- A robot's turret has two hollow cheeks, mirror images, each with a belt drive inside. This closes one.
- Datum: shoulder axis, in the cheek's flat outer face; x forward, z up, in mm.
- The face is bounded by tangents round four circles: radius 55 at (0, 0), 10 at (-255, -78), 10 at (-278, -187), 30 at (-156, -167).
- M4 threads at (-255, -75), (-118, -7), (-46, 29), (43, 26), (-34, -92), (-133, -178), (-279, -188).
- Screw heads on the pulley turn 1 mm behind the face, within 21 mm of the datum.
- Spatter outside; people grip the edge when lifting.
- 600 a year.

With 1 mm of air behind it near the shoulder, the cover must be dead flat inside: no bent rim, no bead. It's a plain laser-cut blank of 5052 sheet, 1.52 mm thick, held by all seven screws. Two of them stand 50 to 55 mm from the shoulder axis and keep the sheet from bowing in there. A hard knock at that spot could still make it rub.

The outline follows the cheek 0.8 mm inside its edge, so a small casting error doesn't leave the sheet standing proud.

Left and right are mirror images, and a flat plate becomes its own mirror image when turned over. I chamfer the rim by 0.3 mm on both faces, and one part number serves both sides. The chamfer also takes the sharp edge from the lifting hand.

The model, in build123d:

```python
"""Cheek cover, as it lies on the right cheek: x forward, y up, z outward.
The origin lies in the cheek's outer face, 270 behind the shoulder axis and 335 below it."""

import math
from collections import namedtuple
from functools import cache
from build123d import *

SHOULDER_X, SHOULDER_Z = 270, 335   # the shoulder axis from the program's origin
SHEET = 1.52
EDGE = 0.3
LEAD = 0.5
CAST_EDGE = 0.5                     # chamfer where a cut face runs out into a casting's skin within a hand's reach
CLEAR = {3: 3.4, 4: 4.5, 5: 5.5, 6: 6.6, 8: 9}
PILOT_L, PILOT_EDGE, PIN_SLIDE = 0.9, 0.15, 0.5   # for pilots and slots, of which this part has none
NOSE_R = 55
CHEEK = [(SHOULDER_X, SHOULDER_Z, NOSE_R), (15, 257, 10), (-8, 148, 10), (114, 168, 30)]   # corners of a cheek: x, y, radius
CHEEK_SCREWS = [(15, 260), (152, 328), (224, 364), (313, 361), (236, 243), (137, 157), (-9, 147)]


def polar(r, degrees, centre=(0, 0)):
    return centre[0] + r * math.cos(math.radians(degrees)), centre[1] + r * math.sin(math.radians(degrees))


def outline(*corners):
    """A face through corners (x, y) or (x, y, radius)."""
    marks = []
    for k, c in enumerate(corners):
        p, a, b = (Vector(q[0], q[1]) for q in (c, corners[k - 1], corners[(k + 1) % len(corners)]))
        if len(c) < 3 or not c[2]:
            marks.append((p,))
            continue
        u, v = (a - p).normalized(), (b - p).normalized()
        half = math.acos(u.dot(v)) / 2
        marks.append((p + u * (c[2] / math.tan(half)), p + (u + v).normalized() * (c[2] / math.sin(half) - c[2]), p + v * (c[2] / math.tan(half))))
    return joined(marks)


def joined(marks):
    """A face from corners (one point) and arcs (three points), with lines between them."""
    edges = []
    for m, after in zip(marks, marks[1:] + marks[:1]):
        if len(m) == 3:
            edges.append(Edge.make_three_point_arc(*m))
        if (Vector(m[-1]) - Vector(after[0])).length > 1e-6:
            edges.append(Edge.make_line(m[-1], after[0]))
    face = Face(Wire(edges))
    return face if face.normal_at().Z > 0 else -face


def hull(circles, grow=0):
    """The face inside a band round circles (x, y, radius), listed anticlockwise."""
    normals = [math.degrees(math.atan2(b[1] - a[1], b[0] - a[0]) - math.acos((a[2] - b[2]) / math.dist(a[:2], b[:2]))) for a, b in zip(circles, circles[1:] + circles[:1])]
    return joined([tuple(polar(c[2] + grow, normals[k - 1] + f * ((normals[k] - normals[k - 1]) % 360), c) for f in (0, 0.5, 1)) for k, c in enumerate(circles)])


def disc(d, x=0, y=0):
    return Face(Wire.make_circle(d / 2, Plane((x, y, 0))))


def prism(face, a, b, axis="Z", draft=0, edge=0):
    """The face drawn from a to b along an axis; it narrows toward b by draft, and its rim at b is rounded by edge."""
    plane = {"Z": Plane.XY.offset(a), "Y": Plane.XZ.offset(-a), "X": Plane.YZ.offset(a)}[axis]
    along = {"X": Vector(1, 0, 0), "Y": Vector(0, 1, 0), "Z": Vector(0, 0, 1)}[axis] * math.copysign(1, b - a)
    face = plane.location * face
    face = face if face.normal_at().dot(along) > 0 else -face
    solid = Solid.extrude_taper(face, along * abs(b - a), draft) if draft else Solid.extrude(face, along * abs(b - a))
    return solid.fillet(edge, solid.faces().sort_by(Axis((0, 0, 0), along))[-1].edges()) if edge else solid


def broken(*corners):
    """A lathe profile of (radius, z) points; a third number is that corner's chamfer."""
    points = []
    for k, c in enumerate(corners):
        ends = (corners[k - 1], corners[(k + 1) % len(corners)]) if len(c) > 2 else ()
        points += [tuple(p + (q - p) * c[2] / math.dist(c[:2], end[:2]) for p, q in zip(c[:2], end)) for end in ends] or [c]
    return points


def half_section(profile):
    return Plane.XZ.location * outline(*profile)


def spun(points, place=Location()):
    """The solid of revolution of (radius, z) points about the place's z."""
    return place * Solid.revolve(half_section(points), 360, Axis.Z)


def post(d, a, b, place=Location()):
    return place * prism(disc(d), a, b)


def face_at(part, plane):
    """The largest face of a part that lies in a plane."""
    return max((f for f in part.faces().filter_by(plane) if abs(plane.to_local_coords(f.center()).Z) < 1e-3), key=lambda f: f.area)


Bore = namedtuple("Bore", "place d depth m thread reamed point", defaults=(140,))
Seat = namedtuple("Seat", "place d height cored fit lead", defaults=(0, False, LEAD))
Spot = namedtuple("Spot", "place d height")
Land = namedtuple("Land", "place d height pilot")
Slot = namedtuple("Slot", "place d depth")
Mouth = namedtuple("Mouth", "place outline")


def slot_outline(d):
    return hull([(s * PIN_SLIDE, 0, d / 2) for s in (-1, 1)])


def cutter(cut):
    """What a hole, a seat or a chamfer takes away."""
    if isinstance(cut, Mouth):
        return cut.place * prism(Face(cut.outline.outer_wire().offset_2d(2 * CAST_EDGE)), CAST_EDGE, -1.1 * CAST_EDGE, draft=45)
    r = cut.d / 2
    if isinstance(cut, Slot):
        return cut.place * prism(slot_outline(cut.d), 1, -cut.depth)
    if isinstance(cut, Land):
        return spun(broken((0, PILOT_L), (cut.pilot / 2, PILOT_L, PILOT_EDGE), (cut.pilot / 2, 0), (r, 0), (r, cut.height), (0, cut.height)), cut.place)
    if isinstance(cut, Spot):
        return post(cut.d, 0, cut.height, cut.place)
    if isinstance(cut, Seat):
        lead = min(cut.lead, cut.height / 2)
        mouth = [(r, cut.height - lead), (r + lead, cut.height)] if cut.fit and lead else [(r, cut.height)]
        return spun([(0, 0), (r, 0), *mouth, (0, cut.height)], cut.place)
    top = [(cut.m / 2, 1), (cut.m / 2, -cut.thread), (r, -cut.thread)] if cut.m else [(r, 1)]
    return spun([(0, 1), *top, (r, -cut.depth), (0, -cut.depth - r / math.tan(math.radians(cut.point / 2)))], cut.place)


def machine(cuts):
    """Takes its seats, then its holes, out of the part that is being built."""
    for seat in (c for c in cuts if not isinstance(c, Bore)):
        add(cutter(seat), mode=Mode.SUBTRACT)
    if holes := [cutter(c) for c in cuts if isinstance(c, Bore)]:
        add(holes, mode=Mode.SUBTRACT)


def pierced(face, *holes):
    """A laser-cut blank: the face less round holes (diameter, points) and other faces."""
    with BuildSketch() as blank:
        add(face)
        for hole in holes:
            if isinstance(hole, tuple):
                with Locations(*hole[1]):
                    Circle(hole[0] / 2, mode=Mode.SUBTRACT)
            else:
                add(hole, mode=Mode.SUBTRACT)
    return blank.sketch.face()


def plate(blank, thickness, cuts=(), chamfered=()):
    """chamfered: the planes of those faces whose rim is broken."""
    with BuildPart() as p:
        extrude(blank, thickness, dir=(0, 0, 1))
        for plane in chamfered:
            chamfer(face_at(p.part, plane).outer_wire().edges(), EDGE)
        machine(cuts)
    return p.part


SHEET_TOP, SHEET_BOTTOM = Plane.XY.offset(SHEET), Plane.XY


def cheek_cover_blank():
    return pierced(hull(CHEEK, -0.8), (CLEAR[4], CHEEK_SCREWS))


@cache
def make_cheek_cover():
    return plate(cheek_cover_blank(), SHEET, chamfered=[SHEET_TOP, SHEET_BOTTOM])   # it fits either cheek


result = make_cheek_cover()
```
